The robot's arm and mast turn on a roller ring at the front of the hull. This part closes the hull there and carries the ring.

Datum: the turret's axis and the top of the hull; x points to the rear, y to the right.
- The hull sides are 10 thick, centred at y = ±105, each with four M5 threads in its top at x = -64, -15, 34 and 83. From x = 11 to the rear, a 3 mm skin covers their outsides up to the top. The nose is at x = -80 and the lid begins at x = 99.5.
- Ring: 120 across, 15 thick, held by eight M5 screws on a 105 circle. Above it sits a shaft seal 75 x 90 x 8, flush with a top surface 12 above the hull.
- The turret motor's plate hangs below: M8 screws at (9, -84), (83, -32) and (85, -86), 10 mm dowels at (-11, -84) and (81, -13). Its pinion pushes with 1.9 kN.
- A strip that carries the lid's gasket hangs from two M5 screws at (88, ±59).

The arm tilts the ring with up to 360 Nm. Rain falls on it. 100 a year.

At 360 Nm the most loaded ring screw sees 4 × 360 / (8 × 0.105) = 1.7 kN, so the plate needs real thread depth. I mill it from 12 mm 6061 plate, 179 x 226.

From below, a recess of 120.04 goes in 4 mm and centres the ring, whose other 11 mm hang free. That leaves 8 mm above it, which is the height of the seal's 90 mm bore and lets the M5 screws, 16 long, hold by eight turns. Recess and bore are cut in one setting, so that ring and seal share an axis.

Eight countersunk M5 screws hold the deck to the hull sides, four on each. The motor plate's dowels are pressed into reamed holes and take the pinion's push; its three M8 screws only clamp. The strip's two holes are tapped blind from below, so no water follows them. The ring's eight threads and the motor plate's three M8 holes do go through to the rain, and left dry they would let it into the hull. So I have the ring's screws set in sealing thread locker, of medium strength so that they still come undone, and the M8 heads and the deck's seat on the hull bedded in sealant. The pressed dowels fill their own holes. Whoever lifts the deck has to clean its seat and bed it afresh.

The model, in build123d:

```python
"""Turret deck, placed as on the robot: the turret's axis stands at x = -314, y = 0, and the top of the hull lies at z = 396."""

import math
from typing import NamedTuple
from build123d import *

LEAD_IN = 0.5
SLIP = 0.04
SNUG = 0.02
HULL_IN = 100
HULL_OUT = 110
HULL_TOP = 396
NOSE = -394
SKIN = 3
DECK_TOP = 408
LID_END = 215
LIP = 6
LIP_SPOTS = [(226, -59), (226, 59)]
RING_D = 120
RING_W = 15
RING_OUTER_PCD = 105
RING_SEAL, RING_SINK = (75, 90, 8), 5.4
RING_FACE = HULL_OUT - RING_SEAL[2]
SPUR_MODULE = 2.5
WHEEL_TEETH = 52
PINION_TEETH = 17
SPUR_CENTRES = SPUR_MODULE * (WHEEL_TEETH + PINION_TEETH) / 2
LARGE_DOWEL = (10, 24)
TURRET_X = -314
TURRET_PINION_ANGLE = -52
TURRET_MOTOR_Z = 57
FLIP, ABOUT = Rot(180, 0, 0), Rot(0, 0, 180)
TURRET = Pos(TURRET_X, 0, DECK_TOP - HULL_OUT)
TURRET_MOTOR = TURRET * Rot(0, 0, TURRET_PINION_ANGLE) * Pos(SPUR_CENTRES, 0, TURRET_MOTOR_Z) * Rot(0, 0, -TURRET_PINION_ANGLE)
PITCH = {3: 0.5, 4: 0.7, 5: 0.8, 6: 1, 8: 1.25, 10: 1.5}
CLEARANCE = {3: 3.4, 4: 4.5, 5: 5.5, 6: 6.6, 8: 9, 10: 11}
HEAD_D = {"Cap": {3: 5.5, 4: 7, 5: 8.5, 6: 10, 8: 13, 10: 16}, "Button": {3: 5.7, 4: 7.6, 5: 9.5, 6: 10.5, 8: 14, 10: 17.5}, "Sunk": {d: 2.24 * d for d in PITCH}}


class Screws(NamedTuple):
    """A set of like screws. grip: from the head's seat to the tapped piece. seats: a place for each, z pointing out."""
    head: str
    d: int
    length: int
    grip: float
    seats: list


def on(z, spots, frame=Location()):
    return [frame * Pos(x, y, z) for x, y in spots]


def under(z, spots):
    return [Pos(x, y, z) * FLIP for x, y in spots]


def polar(r, degrees):
    return r * math.cos(math.radians(degrees)), r * math.sin(math.radians(degrees))


def circle_of(count, d, first=0):
    return [polar(d / 2, first + 360 * k / count) for k in range(count)]


def grid(xs, ys):
    return [(x, y) for x in xs for y in ys]


def pair(half, middle=0):
    return middle - half, middle + half


RING_SCREWS = Screws("Cap", 5, 16, RING_W - RING_SINK, under(RING_FACE - RING_W + RING_SINK, circle_of(8, RING_OUTER_PCD, 22.5)))
RIM_Y = pair((HULL_IN + HULL_OUT) / 2)
DECK_SCREWS = Screws("Sunk", 5, 25, DECK_TOP - HULL_TOP, on(DECK_TOP, grid((-378, -329, -280, -231, 231, 287), RIM_Y)))
LIP_SCREWS = Screws("Button", 5, 12, LIP, under(HULL_TOP - LIP, LIP_SPOTS))
TURRET_RIB_SPOTS, TURRET_DOWELS = [(-44, -16), (30, 36), (32, -18)], [(-64, -16), (28, 55)]
TURRET_DECK_SCREWS = Screws("Sunk", 8, 25, DECK_TOP - HULL_TOP, on(HULL_OUT - TURRET_MOTOR_Z, TURRET_RIB_SPOTS))


def rect(xs, ys, r=0):
    with BuildSketch() as sketch:
        with Locations((sum(xs) / 2, sum(ys) / 2)):
            size = abs(xs[1] - xs[0]), abs(ys[1] - ys[0])
            RectangleRounded(*size, r) if r else Rectangle(*size)
    return sketch.sketch


def disc(d, spots=((0, 0),)):
    with BuildSketch() as sketch:
        with Locations(*spots):
            Circle(d / 2)
    return sketch.sketch


def pad(sketch, start, end, plane=Plane.XY, mode=Mode.ADD):
    """Extrudes a sketch between two heights over a plane."""
    extrude(plane.offset(min(start, end)) * sketch, abs(end - start), dir=plane.z_dir, mode=mode)


def pocket(sketch, start, end, plane=Plane.XY):
    pad(sketch, start, end, plane, Mode.SUBTRACT)


def half_section(corners):
    """The half section through (diameter, z), or (diameter, z, chamfer) at a broken corner."""
    points, line = [Vector(c[0] / 2, 0, c[1]) for c in corners], []
    for k, (p, corner) in enumerate(zip(points, corners)):
        line += [p + (q - p).normalized() * corner[2] for q in (points[k - 1], points[(k + 1) % len(points)])] if len(corner) > 2 else [p]
    return Face(Wire.make_polygon(line))


def turned(*corners, at=(Location(),), mode=Mode.ADD):
    """Revolves a half section about z, at each place."""
    body = Solid.revolve(half_section(corners), 360, Axis.Z)
    add([place * body for place in at], mode=mode)


def bore(*corners, at=(Location(),)):
    turned((0, corners[0][1]), *corners, (0, corners[-1][1]), at=at, mode=Mode.SUBTRACT)


def mouth(d, z, inward):
    """The corners of a bore's chamfered mouth."""
    return (d + 2 * LEAD_IN, z), (d, z + inward * LEAD_IN)


def clear(screws, frame=Location(), sink=0):
    """Clearance holes for a set of screws, whose heads' seats lie sink under the face."""
    d, head = CLEARANCE[screws.d], HEAD_D[screws.head][screws.d]
    top = [(head + 2 * sink, sink), (d, (d - head) / 2)] if screws.head == "Sunk" else [(head + 1, sink), (head + 1, 0), (d, 0)] if sink else [(d, 0)]
    bore(*top, (d, -screws.grip), at=[frame * seat for seat in screws.seats])


def tap(screws, frame=Location(), through=0):
    """Tapped holes for a set of screws: through a wall of that thickness, or blind, with run-out and drill point."""
    d, pitch, at = screws.d, PITCH[screws.d], [frame * seat for seat in screws.seats]
    if through:
        bore((d, -screws.grip), (d, -screws.grip - through), at=at)
    else:
        thread, hole, core = screws.length + 2 * pitch, screws.length + 4 * pitch, round(d - pitch + 0.01, 1)
        turned((0, -screws.grip), (d, -screws.grip), (d, -thread), (core, -thread), (core, -hole), (0, -hole - 0.182 * core), at=at, mode=Mode.SUBTRACT)


def ring_seat(axle, inside):
    """The recess of a roller ring, the bore of its seal and its tapped holes."""
    bore(*mouth(RING_D + SLIP, inside, 1), (RING_D + SLIP, RING_FACE), (RING_SEAL[1], RING_FACE), *mouth(RING_SEAL[1], HULL_OUT, -1)[::-1], at=[axle])
    tap(RING_SCREWS, axle, through=RING_SEAL[2])


with BuildPart() as part:
    pad(rect((NOSE, -LID_END), pair(HULL_OUT + SKIN), 3), HULL_TOP, DECK_TOP)
    ring_seat(TURRET, HULL_OUT - DECK_TOP + HULL_TOP)  # its tapped holes go through to the rain: thread locker seals them
    clear(DECK_SCREWS)
    clear(TURRET_DECK_SCREWS, TURRET_MOTOR)  # the heads are bedded in sealant
    pocket(disc(LARGE_DOWEL[0] - SNUG, TURRET_DOWELS), 0, HULL_OUT - TURRET_MOTOR_Z, Plane(TURRET_MOTOR))
    tap(LIP_SCREWS, ABOUT)

result = part.part
```
